Please design the filler for the places where heater leads leave an electric furnace. Each lead runs in a brittle ceramic tube, 20 mm outside, which is fixed in the hot brick wall and passes through a 32 mm hole in the 5 mm steel shell. When the furnace heats up, the brickwork grows and lifts the tube by up to 3.5 mm against the shell. The filler must allow that without loading the tube.

Behind the shell lies about 95 mm of loose vermiculite, which must not trickle out through the hole. Outside, the tube has a head of 44 mm diameter that lies against the shell, so nothing may stand out past the shell's outer face. The filler has to stand the warmth of the tube for years and is never serviced. There are 12 leads on a furnace and 30 furnaces a year, so 360 pieces.

The tube has 6 mm of room all round in its hole, and it moves by up to 3.5 mm. Whatever fills that gap must squeeze down to 2.5 mm on one side, close 9.5 mm on the other and still keep the vermiculite in. A hard ring would jam between shell and tube and could crack the ceramic.

Soft ceramic fibre gives way and stands the heat. The piece is a plain ring, 50 mm outside and 20 mm inside. It fits round the tube without a gap and lies wholly behind the shell, against its inner face, so it covers the gap instead of filling it. A ring of 32 mm, which just fills the hole, wouldn't keep the vermiculite in once the furnace is hot: under a tube that has risen by 3.5 mm, its 6 mm wall leaves up to 3.5 mm of the 9.5 mm gap open, and the head only lies against the shell and doesn't seal it.

It is 25 mm long, the thickness of one layer of mat, so each ring is cut straight through the mat in one stroke. All 25 mm lie in the fill, and the hole in the steel stays empty round the tube, which moves freely there. The tube's head covers the hole from outside, so the ring needs no collar of its own.

The ring is too wide to go in through the hole. It is held behind the shell from inside as the brickwork rises, and the tube is pushed through it from outside. It is stuck to the tube with refractory mortar before the vermiculite is poured, and no mortar goes on the shell, where the ring has to slide. It then rises with the tube, and still laps the edge of the hole by 25 - 16 - 3.5 = 5.5 mm.

The model, in OpenSCAD:

```openscad
// Lead packing.

$fn = 96;

fibre_t = 25;
lead_tube_d = 20;
lead_port = lead_tube_d + 12;  // the hot wall lifts the top tube by 3.5, so each has a wide hole in the shell
packing_d = lead_port + 18;  // lies behind the shell, and laps the hole's edge by 9, or by 5.5 under a lifted tube
eps = 0.01;

difference() {
    cylinder(d = packing_d, h = fibre_t);
    translate([0, 0, -eps])
        cylinder(d = lead_tube_d, h = fibre_t + 2 * eps);
}
```
